Design the mount that holds a cabinet-air fan on an upright steel partition. The fan weighs 1.06 kg and turns at 2,550 rpm, with its axis level. A compressor nearby shakes at 47.5 Hz.

All sizes are from the fan's axis and the partition's face. The partition has four M4 studs at x ±99.5, y ±22, standing 9 mm proud. The motor's seat must lie 12 mm in front of the partition. The motor has a base 76 mm across and 9 thick, four M4 threads on a 58 mm circle at 45°, and a spigot of 27 mm, 2 mm long, toward the partition. Its screws go in from the partition's side.

The impeller runs only 1.75 mm clear of an inlet ring that is fixed to another panel, so the mount must centre the fan. The motor's 5.7 mm cable leaves to the right and needs tying 70 mm from the axis. Air is dry, up to 55 °C. The fan must come out from the front for service. 2,000 a year.

Strength is no issue: the weight puts 1.06 x 9.81 / 4 = 2.6 N on each stud. The fan's centre of mass lies about 36 mm off the partition, so each upper stud is also pulled with 10.4 x 36 / 44 / 2 = 4.3 N. Stiffness and centring shape this part.

It is a low hat of 1.5 mm galvanised sheet, laser-cut and bent, 64 mm wide at the feet and 72 mm over the web's turned edges. Its web puts the motor's seat 12 mm off the partition and leaves 10.5 mm behind for the screw heads.

Both long edges of the web are turned 9 mm to stiffen it. They point to the partition, because they stand 36 mm from the axis and the motor's base reaches 38 mm; turned forward they would hit it. They end 3 mm short of the partition.

The left foot has round 4.2 mm holes, which let an M4 stud shift 0.1 mm each way. The 27.2 mm spigot hole adds another 0.1 mm, a small share of the 1.75 mm gap. The right foot has slots 6 mm long, so hole-pitch errors don't force the bracket. Two 4.5 mm holes, 70 mm out, take the cable tie.

CAD program (build123d, mm):

```python
"""Inner fan bracket."""

import math
from build123d import *

T = 1  # panels; every inside bend radius is one thickness
T_HEAVY = 1.5  # this bracket's sheet
RELIEF = 1  # at the ends of bends
M4_CLEAR = 4.5
M4_CLOSE = 4.2
PILOT_SLOT = 6
WALL_Y = 90  # the partition's face, from the front of the panel that holds the inlet ring; the bracket itself is drawn from the partition's face
FAN_DEPTH = 65  # motor base to impeller mouth
FAN_BOLT_CIRCLE = 58
RING_H = 14
RING_LAP = 2
INNER_FAN_Y = T + RING_H - RING_LAP + FAN_DEPTH
BRACKET_W, BRACKET_FOOT, BRACKET_EDGE, BRACKET_PITCH = 64, 18, 7.5, 44
INNER_BRACKET_SPAN = 178
INNER_BRACKET_RIM = 9
RIM_SHORT = 6
FAN_SPIGOT = 27
SPIGOT_PLAY = 0.2
INNER_TIE = (70, 0)
TIE_BAR = 10
RIGHT = (1, 0, 0)
AFT = (0, 1, 0)
UP = (0, 0, 1)


def at(x, y, z, way=UP):
    """A place whose own z points that way."""
    return Location(Plane((x, y, z), x_dir=AFT if way[0] else RIGHT, z_dir=way))


def corners(centre, wide, high):
    return [(centre[0] + i * wide / 2, centre[1] + k * high / 2) for i in (-1, 1) for k in (-1, 1)]


def on_circle(centre, d):
    """Four holes on a bolt circle, at 45 degrees."""
    return corners(centre, d / math.sqrt(2), d / math.sqrt(2))


def bracket_holes(centre, span):
    return corners(centre, span + 2 * (BRACKET_FOOT - BRACKET_EDGE), BRACKET_PITCH)


def fold(plane, points, length, t=T):
    """A strip folded along these corners of one of its faces, with the metal on the left, length wide about the plane."""
    path = [Vector(*p) for p in points]
    ways = [(b - a).normalized() for a, b in zip(path, path[1:])]
    lefts = [Vector(-way.Y, way.X) for way in ways]
    other = [p + (a + b) * (t / (1 + a.dot(b))) for p, a, b in zip(path, lefts[:1] + lefts, lefts + lefts[-1:])]
    with BuildSketch(plane, mode=Mode.PRIVATE) as section:
        Polygon(*path, *other[::-1], align=None)
        for k in range(1, len(path) - 1):
            inside, outside = (other[k], path[k]) if ways[k - 1].cross(ways[k]).Z > 0 else (path[k], other[k])
            fillet(section.vertices().sort_by_distance(inside)[0], t)
            fillet(section.vertices().sort_by_distance(outside)[0], 2 * t)
    extrude(section.sketch, amount=length / 2, both=True)


def pierce(places, d, reach=5):
    with Locations(*places):
        Cylinder(d / 2, 2 * reach, mode=Mode.SUBTRACT)


def pilot_slots(places, wide, reach=5):
    """Short slots, each along its place's own x."""
    with BuildSketch(*places, mode=Mode.PRIVATE) as slots:
        SlotOverall(PILOT_SLOT, wide)
    extrude(slots.sketch, amount=reach, both=True, mode=Mode.SUBTRACT)


def fan_bracket(span, rise, tie, angle=0):
    """A hat, with its feet on z = 0 and the top of its web at rise. The left foot's close holes and the motor's spigot centre the fan."""
    half, web = span / 2, rise - T_HEAVY
    feet = [at(x, y, 0) for x, y in bracket_holes((0, 0), span)]
    fold(Plane.XZ, [(-half - BRACKET_FOOT, 0), (-half, 0), (-half, web), (half, web), (half, 0), (half + BRACKET_FOOT, 0)], BRACKET_W, T_HEAVY)
    pierce(feet[:2], M4_CLOSE)
    pilot_slots(feet[2:], M4_CLOSE)
    pierce([at(x, y, rise) for x, y in on_circle((0, 0), FAN_BOLT_CIRCLE)], M4_CLEAR)
    with Locations(Location((*tie, rise), (0, 0, angle))):
        pierce([Pos(0, side * TIE_BAR / 2) for side in (-1, 1)], M4_CLEAR)
    pierce([at(0, 0, rise)], FAN_SPIGOT + SPIGOT_PLAY)


RIM_EDGE = BRACKET_W / 2 + 2 * T_HEAVY + RELIEF


def bracket_rim(side, face, way, high, length):
    """Turns an edge of the web up or down; face: the height of the web's side that lies outside the bend."""
    edge = side * RIM_EDGE
    fold(Plane.YZ, [(side * BRACKET_W / 2, face), (edge, face), (edge, face + way * high)][::side * way], length, T_HEAVY)


rise = WALL_Y - INNER_FAN_Y
with BuildPart() as bracket:
    fan_bracket(INNER_BRACKET_SPAN, rise, INNER_TIE)
    for side in (-1, 1):
        bracket_rim(side, rise, -1, INNER_BRACKET_RIM, INNER_BRACKET_SPAN - 2 * RIM_SHORT)

result = bracket.part
```
